A dumbbell of up to 24 kg needs a soft, non-slip surface for the hand, indoors and with sweat. 60,000 a year.

- It sits on a chromed steel tube of 27 mm diameter, which can be knurled beneath it.
- Measured from the tube's middle, the plain diameter runs 51 mm each way, then sweeps up to a 33 mm collar.
- The hand is about 90 mm wide and should find 28 to 40 mm of thickness.
- A hand may twist the grip with 10 N m; the sleeve must not creep round or along the tube.

TPE moulded straight over the tube needs no glue, and the knurl holds it. Over 64 mm of length, 10 N m puts only 10,000 / (2π × 13.5² × 64) = 0.14 MPa of shear on the joint.

The outside is a shallow barrel, 35 mm in the middle and 31.5 mm at the ends, to fill the palm. That makes the wall 4 mm falling to 2.25 mm. The end edges are rounded by 1 mm.

The mould halves must shut on bare steel, so the sleeve stops short of the collars, with 19 mm of plain tube at each end. The price is that the edges of a 90 mm hand rest on 27 mm tube, 1 mm under the wish. A longer sleeve would mend that and still leave room for the mould to seal.

The part in CadQuery (millimetres):

```python
"""Grip sleeve."""

import cadquery as cq

GRIP_D = 27
SLEEVE_L, SLEEVE_END_D, SLEEVE_D = 64, 31.5, 35

end = SLEEVE_L / 2
section = (
    cq.Sketch()
    .arc((SLEEVE_END_D / 2, -end), (SLEEVE_D / 2, 0), (SLEEVE_END_D / 2, end))
    .segment((SLEEVE_END_D / 2, end), (GRIP_D / 2, end))
    .segment((GRIP_D / 2, end), (GRIP_D / 2, -end))
    .segment((GRIP_D / 2, -end), (SLEEVE_END_D / 2, -end))
    .assemble()
    .vertices(">X")
    .fillet(1)
    .reset()
)

result = cq.Workplane("XZ").placeSketch(section).revolve(360, (0, 0, 0), (0, 1, 0))
```
